Three lines enter a laboratory bottle through this piece, which a screw cap clamps on the glass. It alone may touch solvents and concentrated acids. Datum: underside of the cap's rim, up positive.

- Cap: rim 3 mm thick, opening 34 mm, 0.2 mm x 45° seat at its top edge. Three 15.2 mm notches at 120° on a 23.5 mm circle. Passage below, 42.6 mm.
- The body turns in the slack cap, also at 121 °C, with 0.5 mm end play, and stays captive.
- Glass rim at −5.6 when tight, 30 to 41 mm across.
- An FKM O-ring, 36 x 2 mm, supplies the sealing force, dry, squeezed 20% and never over 25%.
- Three GL 14 necks, 13.8 x 2.5 mm, thread 0.85 mm deep, five full turns; nuts at 0.5 N m.
- Tubes to 8.5 mm; large soft ones bend into the mouth.
- Clamp load 450 N.
- Top at +30 or lower.
- 3,000 a year.

PTFE resists the contents but cannot be injection moulded, so the body is turned from rod; the necks are then drilled, milled and threaded.

The O-ring sits in an outward groove behind a 0.35 mm lip. A land at 38.5 mm, under the cord's centre, presses on the glass. It is 0.5 mm high, so the underside lands at 25% squeeze. A slit lengthens the lip's free span from 1 to 2.45 mm, which cuts its bending strain from about 21% to 3.5%.

The 33.6 mm boss has 0.4 mm of play for heat. A 35 mm bead overlaps the opening by 0.5 mm a side, and its 45° underside fits the seat.

Necks 17 mm high hold just over five full turns. Their feet are turned back to the boss, so a tool can reach the bead. The 8.6 mm bores leave only 0.75 mm of wall there, the weak point under nut torque. A recess 25 mm across and 7 mm deep lets soft tubes bend inward.

The model, in CadQuery:

```python
"""Body. Here z = 0 is its underside, with the land below; the brief's datum, under the cap's rim, is at z = 5.5 when tight."""

from math import cos, radians, sin, tan
import cadquery as cq

OPENING_D = 34
RIM_T, RIM_SEAT = 3, 0.2                            # the rim bears on the flange, and its seat centres the hanging body
FLANGE_D, FLANGE_T, FLANGE_CHAMFER = 41.5, 5.5, 0.3
LIP_D, LIP_T = 41, 0.35                             # a jacket that keeps the O-ring dry; it is unloaded off the bottle
SLIT_D, SLIT_W, SLIT_ROUND = 33.6, 0.8, 0.2         # frees the lip inside the O-ring, so that it bends over a longer span
LAND_D, LAND_W = 38.5, 1.5                          # a round ridge right under the O-ring, which presses it on a GL 45 bottle's rim
LAND_H = 0.5                                        # 1.5 N m squeezes the O-ring 20%; at 25% the underside lands on the glass
RECESS_D, RECESS_H, RECESS_ROUND = 25, 7, 1         # room for plastic tubes over 6.35 to bend into a bottle's bore of 30
BOSS_D, END_PLAY = 33.6, 0.5                        # turns in the opening up to 121 C
BEAD_D, BEAD_H = 35, 1.5                            # overlaps the rim by 0.3 more than the side play; ramped both ways, to be pressed in and out chilled
NECKS, NECK_CIRCLE, NECK_H, NECK_CHAMFER = 3, 23.5, 17, 1.1
FOOT_H = 0.8                                        # the necks' feet are turned back to the boss, then flare at 45 degrees
GL14_D, GL14_PITCH, GL14_DEPTH = 13.8, 2.5, 0.85    # GL 14 neck thread, DIN 168-1
CREST_R, CREST_LAND, ROOT_R, FLANK = 0.62, 0.04, 0.4, 30
THREAD_START, THREAD_TURNS = 1.5, 7                 # the groove runs out this far above the boss, in the turned foot
BORE_D, BORE_LEAD, LEAD_ANGLE = 8.6, 0.5, 60        # on the thread's axis, for tubes to 8.5; rigid ones over 6.35 need a mouth wider than 30
RING_CORD = 2
GROOVE_D, GROOVE_TOP = LAND_D - RING_CORD, LIP_T + RING_CORD
BEAD_Z = FLANGE_T + END_PLAY + RIM_T                # level with the cap's top
BEAD_W = (BEAD_D - BOSS_D) / 2
RAMP_Z = BEAD_Z - RIM_SEAT - (OPENING_D - BOSS_D) / 2   # where the bead's underside leaves the boss, at 45 degrees
BOSS_TOP = BEAD_Z + BEAD_H
BODY_H = BOSS_TOP + NECK_H
MOUTH_D = BORE_D + 2 * BORE_LEAD * tan(radians(LEAD_ANGLE / 2))


def thread_groove():
    """Half the GL 14 groove as (radius, height): end of the flat root, both ends of the flank, edge of the crest."""
    a = radians(FLANK)
    crest = (GL14_D / 2, (GL14_PITCH - CREST_LAND) / 2)
    high = (crest[0] - CREST_R * (1 - sin(a)), crest[1] - CREST_R * cos(a))
    r = crest[0] - GL14_DEPTH + ROOT_R * (1 - sin(a))
    low = (r, high[1] - (high[0] - r) * tan(a))
    return (crest[0] - GL14_DEPTH, low[1] - ROOT_R * cos(a)), low, high, crest


def make_thread_turn():
    """One turn of the GL 14 groove, right-handed, from the +x side."""
    root, low, high, crest = thread_groove()
    edge, clear = (crest[0] + 0.02, crest[1]), crest[0] + 1
    helix = cq.Wire.makeHelix(GL14_PITCH, GL14_PITCH, GL14_D / 2)
    edges = [cq.Edge.makeLine(cq.Vector(root[0], 0, root[1]), cq.Vector(root[0], 0, -root[1]))]
    for side in (1, -1):
        a, b, c, d = (cq.Vector(r, 0, side * z) for r, z in (root, low, high, edge))
        edges += [
            cq.Edge.makeTangentArc(a, cq.Vector(0, 0, side), b),
            cq.Edge.makeLine(b, c),
            cq.Edge.makeTangentArc(c, c - b, d),
        ]
    outside = [(edge[0], edge[1]), (clear, edge[1]), (clear, -edge[1]), (edge[0], -edge[1])]
    edges += cq.Wire.makePolygon([cq.Vector(r, 0, z) for r, z in outside]).Edges()
    return cq.Solid.sweep(cq.Wire.assembleEdges(edges), [], helix, True, True)


groove = make_thread_turn()
flange, boss, land, recess = FLANGE_D / 2, BOSS_D / 2, LAND_D / 2, RECESS_D / 2
land_in, land_out, crown = (land - LAND_W / 2, 0), (land + LAND_W / 2, 0), (BEAD_D / 2, BOSS_TOP - BEAD_W)

neck = (
    cq.Workplane("XY", origin=(NECK_CIRCLE / 2, 0, BOSS_TOP))
    .circle(GL14_D / 2)
    .extrude(NECK_H)
    .faces(">Z")
    .edges()
    .chamfer(NECK_CHAMFER)
)
for turn in range(THREAD_TURNS):
    z = BOSS_TOP + THREAD_START + turn * GL14_PITCH
    neck = neck.cut(groove.moved(cq.Location(cq.Vector(NECK_CIRCLE / 2, 0, z))))

# the necks' feet
feet = (
    cq.Workplane("XZ")
    .polyline([(boss, BOSS_TOP - 1), (flange, BOSS_TOP - 1), (flange, BOSS_TOP + FOOT_H + flange - boss),
               (boss, BOSS_TOP + FOOT_H)])
    .close()
    .revolve(360, (0, 0, 0), (0, 1, 0))
)
neck = neck.cut(feet)

# recess, land, lip, slit, ring groove, flange, boss and bead
body = (
    cq.Workplane("XZ")
    .moveTo(0, RECESS_H)
    .lineTo(recess - RECESS_ROUND, RECESS_H)
    .tangentArcPoint((recess, RECESS_H - RECESS_ROUND), relative=False)
    .lineTo(recess, 0)
    .lineTo(*land_in)
    .threePointArc((land, -LAND_H), land_out)
    .lineTo(LIP_D / 2, 0)
    .lineTo(LIP_D / 2, LIP_T)
    .lineTo(SLIT_D / 2 + SLIT_ROUND, LIP_T)
    .tangentArcPoint((SLIT_D / 2, LIP_T + SLIT_ROUND), relative=False)
    .lineTo(SLIT_D / 2, LIP_T + SLIT_W - SLIT_ROUND)
    .tangentArcPoint((SLIT_D / 2 + SLIT_ROUND, LIP_T + SLIT_W), relative=False)
    .lineTo(GROOVE_D / 2, LIP_T + SLIT_W)
    .lineTo(GROOVE_D / 2, GROOVE_TOP)
    .lineTo(flange - FLANGE_CHAMFER, GROOVE_TOP)
    .lineTo(flange, GROOVE_TOP + FLANGE_CHAMFER)
    .lineTo(flange, FLANGE_T - FLANGE_CHAMFER)
    .lineTo(flange - FLANGE_CHAMFER, FLANGE_T)
    .lineTo(boss, FLANGE_T)
    .lineTo(boss, RAMP_Z)
    .lineTo(BEAD_D / 2, RAMP_Z + BEAD_W)
    .lineTo(*crown)
    .tangentArcPoint((boss, BOSS_TOP), relative=False)
    .lineTo(0, BOSS_TOP)
    .close()
    .revolve(360, (0, 0, 0), (0, 1, 0))
)
for i in range(NECKS):
    body = body.union(neck.rotate((0, 0, 0), (0, 0, 1), i * 360 / NECKS))

result = (
    body.copyWorkplane(cq.Workplane("XY", origin=(0, 0, BODY_H)))
    .polarArray(NECK_CIRCLE / 2, 0, 360, NECKS)
    .cskHole(BORE_D, MOUTH_D, LEAD_ANGLE)
)
```
